A toy quadcopter holds its height by a tiny air-pressure sensor, which gives false readings when light or the propellers' draught strikes it. We need a shield that lets slow pressure changes through, 100,000 a year. The sensor is 2.5 × 2 mm and stands 0.95 mm above a flat circuit board; from its centre the board's edges are 3.7 mm and 4.0 mm away, the nearest screw head begins 6 mm away on the other side, and there is 8.4 mm of free height above the board. Nothing presses on the shield, but it must stay put in flight and in falls.

Open-cell foam does both jobs: air seeps through its pores, while gusts and light are stopped. A solid cap would need a vent, and the vent would let the draught in again.

The pad is a 6 mm square, 3 mm thick, cut from strip on a steel-rule die. Over the 2.5 × 2 mm sensor it leaves a border of at least 1.75 mm all round, which is pressed down and glued to the board. It ends 0.7 mm short of the nearer board edge, so it doesn't hang over.

About 2 mm of foam remains above the sensor, well inside the 8.4 mm of free height. The corners are rounded to 1 mm, which leaves no sharp points to peel.

CAD program (build123d, mm):

```python
"""Barometer pad. Open-cell foam, pressed down over the barometer against light and draught"""

from build123d import *

PAD_SIDE, PAD_R, PAD_T = 6, 1, 3


def rounded(length, width, radius):
    with BuildSketch() as plan:
        RectangleRounded(length, width, radius)
    return plan.sketch


with BuildPart() as pad:
    extrude(rounded(PAD_SIDE, PAD_SIDE, PAD_R), amount=PAD_T)

result = pad.part
```
